- Moving contact of a 24 kV circuit breaker. It slides 139 mm up and down between a fixed contact and an earthing socket.
- Heights count from the joint with its lower arcing tip. The joint with the upper tip is at 293 mm.
- Both tips are 20 mm across, with spigots 12.9 mm across and 4 mm long.
- An insulating crossbar with a 20.2 mm hole drives it by a 5 mm cross pin at 257.3 mm.
- It runs in contact rings for a 20 mm rod and a guide of 20.06 mm bore.
- It is fitted from above, through an opening of 20.5 mm.
- Current: 630 A; 20 kA for one second, also when earthed, with the cross pin then in the current's path.
- The arc raises the gas round its lower end to an estimated 7 bar. The breaker's chamber supplies the blast; the rod need not carry gas.
- 3,000 a year.

Everything along the stroke fits closely round 20 mm, and the rod must enter through a 20.5 mm opening. It is therefore a plain ground bar without any collar, sawn to 293 mm and bored at both ends.

Copper-chromium-zirconium is much harder than pure copper, so the contact rings wear it less, and it still conducts well. Silver plating keeps the sliding contact resistance low. The tips are brazed into seats 13 mm across and 4.5 mm deep before plating.

The rod stays solid, since no gas has to pass through it. The smallest section is the ring round a seat, with 181 mm², but the one-second current meets it only in the earthing socket, over less than 1 mm, and the full copper next to it takes up the heat. The section that counts is at the 5 mm cross hole, with about 215 mm². In a fault to earth this carries 20,000/215 = 93 A/mm² for one second, which warms the copper by roughly 50 K. At 630 A, with the breaker closed, the current passes through the full 314 mm², at 2 A/mm².

With no piston on it, the arc's pressure finds only the rod's own end: 0.7 × 314 = 220 N upward. This helps the drive to open the breaker, and works against it only in closing onto a fault.

The part in OpenSCAD (millimetres):

```openscad
// Breaker rod. It has no piston for the arc's pressure to drive.
// z = 0 is the nose of the lower arcing tip; the joint from which heights count is at z = 5.

$fn = 96;

SHAFT_Z = 911;
CRANK_R = 80;
THROW = 60;
STROKE = CRANK_R * sin(THROW);
YOKE_Z = SHAFT_Z + STROKE;
ROD_D = 20;
ROD_TIP = 718;
ROD_TOP = 1024;
TIP_L = 5;
TIP_SPIGOT = [13, 4];
DOME_L = 8;

top = ROD_TOP - ROD_TIP - DOME_L;
seat = TIP_SPIGOT[1] + 0.5;
eps = 0.01;

difference() {
    translate([0, 0, TIP_L])
        cylinder(d = ROD_D, h = top - TIP_L);

    // Spigot seats
    translate([0, 0, TIP_L - eps])
        cylinder(d = TIP_SPIGOT[0], h = seat + eps);
    translate([0, 0, top - seat])
        cylinder(d = TIP_SPIGOT[0], h = seat + eps);

    // Yoke pin hole
    translate([0, 0, YOKE_Z - ROD_TIP])
        rotate([90, 0, 0])
            cylinder(d = 5, h = 2 * ROD_D, center = true);
}
```
